This plate carries a carrier's drive electronics and spreads the controllers' heat.

Datum: its centre, x across, y rearward. It lies on two side ledges and is held by M6 screws at (±231, ±112).

M5 screws hold the units; offsets are from each centre:
- two controllers (±155, 70): ±50, ±67
- contactor (0, 0): ±34 in x
- minus bar (0, 75): ±68 in x
- main fuse (−135, −60): ±62 in x
- control fuse (−150, −115): ±31 in x
- receiver (−40, −115): ±45 in x

A circuit board at (130, −79) stands on M3 pillars at x offsets 0 and ±80, y ±55.

The units weigh 6 kg with their cables; allow 3 g. The hatch above is 494 wide. Nobody can reach below. 60 a year.

With no access from below, every unit must screw into the plate itself. So the plate has to be thick enough to tap, and it should conduct well.

I use 5 mm aluminium 5052, laser-cut. It takes 18 threads M5 and six M3, all tapped through. It weighs 2 kg, where steel would weigh nearly 6, and it stays uncoated so that the controllers' feet sit on bare metal.

The plate is 486 × 300 with 6 mm corners. That passes the hatch with 4 mm on each side, and leaves nearly 9 mm of metal outside the M6 screws' 6.6 mm holes.

Strength is ample. Eight kilograms at 3 g, spread over 462 mm between the screws, bend it by 13.6 N m on 1,250 mm³, about 11 MPa.

The model, in CadQuery:

```python
"""Heat plate."""

import cadquery as cq

SHELF_Y = -395
SHELF_L = 300
SHELF_W = 486
SHELF_T = 5
SHELF_SCREW = (231, 112)
UNITS = {  # centres, and screw holes about each centre; the centres' y, like BOARD_AT's, counts from the machine's middle, with the plate's centre at SHELF_Y
    "Motor controller": ([(155, -325), (-155, -325)], [(x, y) for x in (-50, 50) for y in (-67, 67)]),
    "Contactor": ([(0, -395)], [(-34, 0), (34, 0)]),
    "Negative bar": ([(0, -320)], [(-68, 0), (68, 0)]),
    "Main fuse": ([(-135, -455)], [(-62, 0), (62, 0)]),
    "Control fuse": ([(-150, -510)], [(-31, 0), (31, 0)]),
    "Receiver": ([(-40, -510)], [(-45, 0), (45, 0)])}
BOARD_AT = (130, -474)
BOARD_HOLES = [(x, y) for x in (-80, 0, 80) for y in (-55, 55)]
CLEAR = {3: 3.4, 4: 4.5, 5: 5.5, 6: 6.6, 8: 9, 10: 11, 12: 13.5, 20: 21}  # ISO 273
SHELF_HOLES = [(u * SHELF_SCREW[0], v * SHELF_SCREW[1]) for u in (-1, 1) for v in (-1, 1)]
UNIT_HOLES = [(x + u, y + v - SHELF_Y) for centres, holes in UNITS.values() for x, y in centres for u, v in holes]
PILLAR_HOLES = [(BOARD_AT[0] + u, BOARD_AT[1] + v - SHELF_Y) for u, v in BOARD_HOLES]

plate = (
    cq.Workplane("XY")
    .rect(SHELF_W, SHELF_L)
    .extrude(SHELF_T)
    .edges("|Z")
    .fillet(6)
    .faces(">Z")
    .workplane(origin=(0, 0, SHELF_T))
)
for holes, d in ((SHELF_HOLES, CLEAR[6]), (UNIT_HOLES, 5), (PILLAR_HOLES, 3)):
    plate = plate.pushPoints(holes).hole(d)

result = plate
```
